- Datum: the piston's seat for the rod. Behind it the piston has an M10 x 1 thread 15 mm long, open to a tool from the rear.
- The rod links this piston to the yoke of a vacuum valve actuator, over a 76 mm stroke.
- Yoke: rear face 97.5 mm ahead of the datum; a 12 mm hole through 6.5 mm of steel, then a recess for an 18 x 1.6 washer and an M6 x 12 screw. Tracks guide the yoke, and its hole may sit up to 0.5 mm off the rod's axis.
- Between them: a bush of 16 mm bore, and an O-ring 15.8 x 2.4 in a groove of 20 mm diameter. With the piston fully forward, the bush lies 3 to 13 mm ahead of the datum and the groove 15.5 to 18.7 mm; both need the full shank over the whole stroke. The rod must be able to enter this seal from either end.
- Load at 0.6 MPa: 1,480 N pushing, 1,360 N pulling.
- Room air to 60 °C, one million cycles, 300 a year.

The yoke follows its own tracks, so a rod fixed rigidly to it would be forced sideways against its bush. The front end is therefore an 11 mm nose in the 12 mm hole, free by 0.5 mm each way. The nose is 6.6 mm long, 0.1 more than the steel it passes through, so the washer tightens on the nose and leaves the yoke free to shift.

The rod is turned from 304, then ground and hard chromed, because bare 304 is soft for a million strokes through a seal. The masked threads still resist rust. The shank is 15.96 mm, for a running fit in the bush.

In its groove the O-ring's bore stands at 20 − 2 × 2.4 = 15.2 mm. Each shoulder therefore starts at 14.6 mm and widens at 15 degrees, with polished edges.

A 5 mm hex socket in the threaded end turns the rod without gripping the chrome. The thread relief, 8.5 mm across, sees 1,360/57 = 24 MPa.

The model, in build123d:

```python
"""Piston rod."""

from math import radians, tan
from build123d import *

TRAVEL, CAM_STROKE = 60, 16
STROKE = TRAVEL + CAM_STROKE
G18 = 9.73  # 1/8 pipe thread, a size in the tables below; the rod has none
PITCH = {2: 0.4, 3: 0.5, 4: 0.7, 5: 0.8, 6: 1, 8: 1.25, 10: 1, G18: 0.907}
CORE = {2: 1.6, 3: 2.5, 4: 3.3, 5: 4.2, 6: 5, 8: 6.8, 10: 9, G18: 8.8}
RUN_OUT = 1.6  # pitches drilled beyond a thread
PLATE_L = 178
CYLINDER_L = 115
REAR_X = -PLATE_L - CYLINDER_L
ROD_D = 16
PISTON_L = 19
CUSHION_T = 3
CUSHION_SEAT = 2
PISTON_X = REAR_X + STROKE + CUSHION_T - CUSHION_SEAT
YOKE_X = -101.5
YOKE_T = 12
ROD_X = PISTON_X + PISTON_L - CUSHION_SEAT
ROD_L, ROD_STUD, ROD_PLAY, ROD_KEY = YOKE_X - ROD_X, 15, 0.04, 5
ROD_LEAD, ROD_LEAD_ANGLE = 2.5, 15  # a lead-in at each shoulder: the rod passes its seal either way
NOSE_D = 11
NOSE_SINK = (19.5, 5.5)
NOSE_TAP = 13
ROD_NOSE = YOKE_T - NOSE_SINK[1] + 0.1
X, Y, Z = Vector(1, 0, 0), Vector(0, 1, 0), Vector(0, 0, 1)


def facing(way, *point):
    """The place at a point whose z looks along way."""
    return Plane(point, x_dir=Y if way.X else X, z_dir=way).location


def tapped(size, depth):
    Hole(size / 2, depth)
    Hole(CORE[size] / 2, depth + RUN_OUT * PITCH[size])


def stud_outline(size, shoulder, tip):
    """(z, r) along a threaded end, from the relief at its shoulder to its chamfered tip."""
    step, root = PITCH[size] * (1 if tip > shoulder else -1), size / 2 - 0.75 * PITCH[size]
    return [(shoulder, root), (shoulder + 2 * step, root), (shoulder + 2 * step, size / 2), (tip - 0.75 * step, size / 2), (tip, root)]


def hex_socket(key, depth):
    with BuildPart() as socket:
        with BuildSketch():
            RegularPolygon(key / 2, 6, major_radius=False)
        extrude(amount=-depth)
    return socket.part


def rod_outline():
    r = (ROD_D - ROD_PLAY) / 2
    shoulder = r - ROD_LEAD * tan(radians(ROD_LEAD_ANGLE))
    shank = [(0, shoulder), (ROD_LEAD, r), (ROD_L - ROD_LEAD, r), (ROD_L, shoulder)]
    return stud_outline(10, 0, -ROD_STUD)[::-1] + shank + [(ROD_L, NOSE_D / 2), (ROD_L + ROD_NOSE, NOSE_D / 2)]


def turned(outline):
    """A solid of revolution about z from its (z, r) outline."""
    with BuildPart() as solid:
        with BuildSketch(Plane.XZ):
            with BuildLine():
                Polyline((0, outline[0][0]), *[(r, z) for z, r in outline], (0, outline[-1][0]), close=True)
            make_face()
        revolve(axis=Axis.Z)
    return solid.part


with BuildPart() as rod:
    add(turned(rod_outline()))
    with Locations(facing(-Z, 0, 0, -ROD_STUD)):
        Hole(ROD_KEY / 2 + 0.05, ROD_KEY + 2)
        add(hex_socket(ROD_KEY, ROD_KEY), mode=Mode.SUBTRACT)
    with Locations((0, 0, ROD_L + ROD_NOSE)):
        tapped(6, NOSE_TAP)

result = rod.part
```
